Please design the cover that closes the underside of a small steering servo and clamps its lead. We need 100,000 a year. Datum: middle of the joint plane with the housing, z up.

The housing is 40.7 x 20.2 mm outside with 1.2 corners, and 38.3 x 17.8 inside. Four 2 mm screws come from below at x ±18.1, y ±7.8, into posts of 2.2 radius; their heads are 3.8 across and 1.66 high and mustn't stick out. A circuit board, 35 x 15.5, has its underside at z = 0.2, with solder tags down to -0.8. It needs support from below at x = -4.5, near both long edges.

At the -x end a rubber grommet's neck hangs to z = -0.15 and must be squeezed up to the joint plane. Its inner flange, 8.0 wide, spans x = -19.1 to -17.8 and reaches z = -1.3. You may go down to z = -5. Track grit gets everywhere.

The cover has to locate itself, hide four screw heads and leave room for the board. I mould it in glass-filled PBT, 3 mm deep with a 1.2 mm floor, so there is 2 mm between floor and board.

A lip 0.8 mm high, 38.1 x 17.6 outside, enters the housing with 0.1 mm play each side and makes a bent path for grit. It stops short of the screw posts. Each corner has a notch 4.5 mm square and 1.8 high; the heads sit 0.14 mm inside it, on 1.2 mm of plastic.

Two pads at x = -4.5 end 0.1 mm under the board, so they support it without forcing it up. At the lead's end a pocket 8.4 mm wide clears the grommet's flange, while the outer wall reaches the joint plane and squeezes the neck. The gate sits in a dimple in the middle of the floor.

The model, in FreeCAD:

```python
"""Bottom cover. Heights count from its underside, so the brief's joint plane lies at z = 3 here."""

import FreeCAD as App
import Part
from FreeCAD import Vector

CASE_L, CASE_W, CORNER_R = 40.7, 20.2, 1.2  # at the joint with the housing
LOW_SEAM = 3.0
SEAM_BREAK = 0.12
WALL = 1.2
RIB = 0.9
LIP, LIP_PLAY = 0.8, 0.1  # the lip's height and thickness, and its play each side
SCREW_X = 18.1
SCREW_Y = 7.8
SCREW_HOLE = 2.2
NOTCH, NOTCH_H, FOOT_BEVEL = 4.5, 1.8, (1.4, 0.4)
GATE_D, GATE_PIP, GATE_DEPTH = 3.2, 1.2, 0.3
LEAD_IN = 0.3
BOARD_RIB_X = -4.5
MOTOR_Z = 21.2
MOTOR_L = 17
BOARD_T = 1.0
BOARD_Z = MOTOR_Z - MOTOR_L - BOARD_T
GROMMET_ANCHOR = (8.0, 5.6)
SCREWS = [(x * SCREW_X, y * SCREW_Y) for x in (-1, 1) for y in (-1, 1)]
CORNERS = [(x * CASE_L / 2, y * CASE_W / 2) for x in (-1, 1) for y in (-1, 1)]


def block(l, w, h, x=0, y=0, z=0, r=0):
    """Box centred on x, y and standing on z, with its upright edges rounded to r."""
    box = Part.makeBox(l, w, h, Vector(x - l / 2, y - w / 2, z))
    if r:
        box = box.makeFillet(r, [e for e in box.Edges if e.BoundBox.ZLength > h / 2])
    return box


room_l, room_w = CASE_L - 2 * (WALL + LIP_PLAY + LIP), CASE_W - 2 * (WALL + LIP_PLAY + LIP)

cover = block(CASE_L, CASE_W, LOW_SEAM, r=CORNER_R)
cover = cover.makeChamfer(SEAM_BREAK, [e for e in cover.Edges if e.CenterOfMass.z > LOW_SEAM - 0.01])

# foot bevel along the four sides; the notches take away the corners
bevel_h, bevel_in = FOOT_BEVEL
bevels = []
for s in (-1, 1):
    x, y = s * CASE_L / 2, s * CASE_W / 2
    long_side = Part.makePolygon([
        Vector(-CASE_L / 2, y, 0),
        Vector(-CASE_L / 2, y - s * bevel_in, 0),
        Vector(-CASE_L / 2, y, bevel_h),
        Vector(-CASE_L / 2, y, 0),
    ])
    short_side = Part.makePolygon([
        Vector(x, -CASE_W / 2, 0),
        Vector(x - s * bevel_in, -CASE_W / 2, 0),
        Vector(x, -CASE_W / 2, bevel_h),
        Vector(x, -CASE_W / 2, 0),
    ])
    bevels.append(Part.Face(long_side).extrude(Vector(CASE_L, 0, 0)))
    bevels.append(Part.Face(short_side).extrude(Vector(0, CASE_W, 0)))
for bevel in bevels:
    cover = cover.cut(bevel)

# notches for the screw heads
for x, y in CORNERS:
    cover = cover.cut(block(2 * NOTCH, 2 * NOTCH, NOTCH_H, x, y, r=1.0))

# room for the board's parts
room = block(room_l, room_w, LOW_SEAM, z=WALL)
for x, y in CORNERS:
    room = room.cut(block(2 * (NOTCH + RIB), 2 * (NOTCH + RIB), 2 * LOW_SEAM, x, y, r=1.0 + RIB))
cover = cover.cut(room)

# locating lip
lip = block(room_l + 2 * LIP, room_w + 2 * LIP, LIP, z=LOW_SEAM)
lip = lip.cut(block(room_l, room_w, LIP, z=LOW_SEAM))
for x, y in CORNERS:
    lip = lip.cut(block(2 * (NOTCH + 0.3), 2 * (NOTCH + 0.3), LIP, x, y, LOW_SEAM))
cover = cover.fuse(lip).removeSplitter()
lead_in_edges = [
    e for e in cover.Edges
    if e.CenterOfMass.z > LOW_SEAM + LIP - 0.01
    and (abs(e.CenterOfMass.x) > room_l / 2 + 0.7 or abs(e.CenterOfMass.y) > room_w / 2 + 0.7)
]
cover = cover.makeChamfer(LEAD_IN, lead_in_edges)

# pocket for the grommet's inner flange
cover = cover.cut(block(2, GROMMET_ANCHOR[0] + 0.4, LOW_SEAM, -CASE_L / 2 + WALL + 1, 0, WALL))

# pads under the board
pads = [block(WALL, 1, BOARD_Z - WALL - 0.1, BOARD_RIB_X, s * (room_w - 1) / 2, WALL) for s in (-1, 1)]
cover = cover.multiFuse(pads).removeSplitter()

for x, y in SCREWS:
    cover = cover.cut(Part.makeCylinder(SCREW_HOLE / 2 + 0.1, LOW_SEAM, Vector(x, y, 0)))

# gate dimple
dimple = Part.makeCylinder(GATE_D / 2, GATE_DEPTH).cut(Part.makeCylinder(GATE_PIP / 2, GATE_DEPTH))
cover = cover.cut(dimple)

result = cover.removeSplitter()
Part.show(result)
```
